An 8 mm thick drone arm stands upright at the frame's edge. We need the piece that grips its left flank and ties it into the frame. A matching piece on the right flank takes the other half of the load.

Measure t outward and z up from the floor under the arm's top bolt, and n leftward from the arm's middle plane.
- Arm bolts, M4: (t 0, z 60.5), (−5, 39.5), (8, 38). The nuts or threads are on the far side.
- Frame plates: one below z 24.5, one above z 32.5. The upper one ends at t −15.7; only a nose within 3.7 mm of the middle plane goes on to t −12.5. Vertical M4 frame screws at (t −37, n 7.7) and (t −21, n 0); the second is shared with the right-hand piece. At these heights the arm reaches inward to t −11.5.
- Three 3 mm motor leads must pass between arm and piece at about z 50, coming down from outside.

The arm brings 7.5 N m of bending in all. Quantity: 400 a year.

The bending has to turn a corner, from an upright flank into a flat frame. I mill cheek and half-sole from one block of aluminium 6061-T6, so that no small screws sit at that corner.

The sole is 8 mm high and fills the space between the plates. It stops 0.1 mm short of the middle plane, so the two halves never hold each other off the arm. A notch 5 mm long, reaching 2.2 mm from the middle plane, makes half of the passage for the shared screw; the other screw has its own 4.3 mm hole.

The cheek is 6 mm thick. A groove 10 mm high and 3.4 mm deep takes the three leads side by side, and its flared mouth eases their bend from above. Behind it 2.6 mm remains. Even if that section took half the moment alone, 3.75 N m / 92 mm³ is 41 MPa. The bolt holes are 4.1 mm, a close fit that limits shift.

The part in build123d (millimetres):

```python
"""Left plain cheek; n runs toward -z."""

from math import radians, tan
from build123d import *

PLATE_T = 3.5
ARM_T = 8
ROOT_T = 8
CORNER = 1.1  # least inside radius of a routed outline
BOTTOM_Z = 21
ROOT_Z = BOTTOM_Z + PLATE_T
MIDDLE_Z = ROOT_Z + ROOT_T
CLEAR = {2: 2.4, 2.2: 2.4, 2.5: 2.8, 3: 3.3, 4: 4.3}  # clearance holes by thread
ROOT_W = 26
ROOT_IN = -43.5
ROOT_TIP = 7.5
FORK_END = -13.2
ROOT_SCREWS = [(-37, -7.7), (-37, 7.7), (-21, 0)]
ROOT_BOLTS = [(0, 60.5), (-5, 39.5), (8, 38)]
CHEEK_T, CHEEK_HALF, CHEEK_TOP, CHEEK_HEEL = 6, 7.3, 67, -14
CHEEK_N, ROOT_SEAM, ROOT_NOTCH = ARM_T / 2 + CHEEK_T, 0.2, (5, 2.2)  # outer face; gap between the two soles; width and depth of their notch
CHEEK_NOSE = [(10.2, ROOT_Z), (14.5, 31.5), (14.5, 41.5), (CHEEK_HALF, 48)]
WIRE_WAY_Z, WIRE_WAY, WIRE_WAY_FLARE = 50.5, (10, 3.4), (2.5, 30, 8)  # width and depth; start, angle and radius of its mouth
LOW = (Align.CENTER, Align.CENTER, Align.MIN)
CUT = Mode.SUBTRACT


def rounded(points, radius=CORNER):
    """A polygon with round corners; a third number gives a corner its own radius."""
    with BuildSketch() as shape:
        Polygon(*[p[:2] for p in points], align=None)
        radii = [p[2] if len(p) > 2 else radius for p in points]
        for size in sorted(set(radii) - {0}):
            spots = [Vector(*p[:2]) for p, r in zip(points, radii) if r == size]
            fillet([v for v in shape.vertices() if any((Vector(v) - s).length < 1e-4 for s in spots)], size)
    return shape.sketch


def wire_way():
    """Three phase wires lie side by side in this groove before the cheek is bolted to the arm."""
    start, angle, radius = WIRE_WAY_FLARE
    low, high, end = WIRE_WAY_Z - WIRE_WAY[0] / 2, WIRE_WAY_Z + WIRE_WAY[0] / 2, 20
    return rounded([(-end, low), (end, low), (end, high + (end - start) * tan(radians(angle))), (start, high, radius), (-end, high)], 0)


def make_right_cheek(bolt_hole):
    """Cheek and half of the root's sole in one, so that no small screws carry the arm; x is t, y the height, z = 0 the arm's middle plane."""
    outline = [(ROOT_IN, MIDDLE_Z, 0.5), (ROOT_IN, ROOT_Z, 0.5), *CHEEK_NOSE, (CHEEK_HALF, CHEEK_TOP - 2), (CHEEK_HALF - 2, CHEEK_TOP),
               (2 - CHEEK_HALF, CHEEK_TOP), (-CHEEK_HALF, CHEEK_TOP - 2), (-CHEEK_HALF, 48), (CHEEK_HEEL, 41.5), (CHEEK_HEEL, MIDDLE_Z)]
    face, seam, edge, (t, n), (middle, _) = ARM_T / 2, ROOT_SEAM / 2, ROOT_W / 2, ROOT_SCREWS[1], ROOT_SCREWS[2]
    bevel = edge - CHEEK_N
    with BuildPart() as cheek:
        with BuildSketch(Plane.XY.offset(seam)):
            add(rounded(outline, 1.6))
        extrude(amount=edge - seam)
        with BuildSketch(Plane.XZ.offset(-ROOT_Z)):
            Polygon((ROOT_IN, seam), (FORK_END, seam), (FORK_END, face), (ROOT_TIP, face), (ROOT_TIP, CHEEK_N), (ROOT_TIP - 1, CHEEK_N), (ROOT_TIP - 1 - bevel, edge), (ROOT_IN, edge), align=None)
        sole = extrude(amount=-ROOT_T, mode=Mode.PRIVATE)
        with BuildSketch(Plane.XY.offset(face)):
            add(rounded(outline, 1.6))
        add(sole + extrude(amount=CHEEK_T, mode=Mode.PRIVATE), mode=Mode.INTERSECT)
        with BuildSketch(Plane.XY.offset(face)):
            add(wire_way())
        extrude(amount=WIRE_WAY[1], mode=CUT)
        with Locations(*ROOT_BOLTS):
            Hole(bolt_hole / 2)
        with Locations(Location((t, ROOT_Z, n), (90, 0, 0))):
            Hole(CLEAR[4] / 2)
        with Locations((middle, ROOT_Z + ROOT_T / 2)):
            Box(ROOT_NOTCH[0], ROOT_T, ROOT_NOTCH[1], align=LOW, mode=CUT)  # the middle root screw passes between the two soles
    return cheek.part


def make_right_plain_cheek():
    return make_right_cheek(4.1)


result = mirror(make_right_plain_cheek(), Plane.XY)
```
